Thirty a year of a lid that closes a robot's battery opening and also has the load rack bolted on top.

Datum: the opening's centre, x across, y along.

- Opening 330 × 634 mm, in a flat top of 404 × 707 mm.
- M6 nuts in that top: x ±186.5 and 0 at y ±340.5. M6 nuts in the rack supports beneath it, through holes in the top: x ±186.5 at y ±113.5. On the top at each, a 1 mm metal pad reaches 18.5 mm inward from the bolt; foam seals the rest.
- Two rack rails, 38.1 mm wide and 692 mm long, lie along x ±155. Each is held by M6 bolts from below at y ±300, with sealing washers.
- The rack brings down 893 N, shared by the rails, which are stiff in themselves.
- Lid and rack come off together by hand.
- Rain, mud, and hands at the edge.

The rails do the bending, so the lid can be a flat sheet that passes their load down. Each rail's outer edge lies at x 174, and the pads reach in to x 168. So the rails bear on the pads through the sheet, with 6 mm of overlap, and the foam isn't crushed.

I cut it from 3.2 mm 5052 aluminium. It weighs 2.4 kg, which matters when it is lifted off with the rack. At 402 × 706 mm it covers the opening by 36 mm all round and stays 1 mm inside the top's long edges. A folded rim would add stiffness, but the rails already give that.

All fourteen holes are 6.6 mm for M6. The edges are broken 0.4 mm above and below, and the corners have a 6 mm radius. It is painted like the shell.

CAD program (build123d, mm):

```python
"""Lid."""

from build123d import *

SHEET = 3.2
EDGE_BREAK = 0.4  # at 45 degrees, on the cut edges that a hand meets
CLEAR = {3: 3.4, 4: 4.5, 5: 5.5, 6: 6.6, 8: 9}  # ISO 273 medium holes
LID_W = 402
LID_L = 706
LID_R = 6
LID_BOLT_X, LID_BOLT_PITCH = 186.5, 227
RAIL_X = 155
RAIL_BOLT_Y = 300
CUT = Mode.SUBTRACT
BOTH = (1, -1)
LID_BOLT_END = 1.5 * LID_BOLT_PITCH
SUPPORT_BOLTS = [(s * LID_BOLT_X, e * LID_BOLT_PITCH / 2) for s in BOTH for e in BOTH]
FRAME_BOLTS = [(s * LID_BOLT_X, e * LID_BOLT_END) for s in (1, 0, -1) for e in BOTH]
RAIL_BOLTS = [(s * RAIL_X, e * RAIL_BOLT_Y) for s in BOTH for e in BOTH]


def outline_edges(part, *sides):
    """The edges round a flat piece's lower (0) or upper (-1) face."""
    return [edge for side in sides for edge in part.faces().sort_by(Axis.Z)[side].outer_wire().edges()]


dressed = True

with BuildPart() as lid:
    with BuildSketch():
        RectangleRounded(LID_W, LID_L, LID_R)
        with Locations(*FRAME_BOLTS, *SUPPORT_BOLTS, *RAIL_BOLTS):
            Circle(CLEAR[6] / 2, mode=CUT)
    extrude(amount=SHEET)
    if dressed:
        chamfer(outline_edges(lid, 0, -1), EDGE_BREAK)

result = lid.part
```
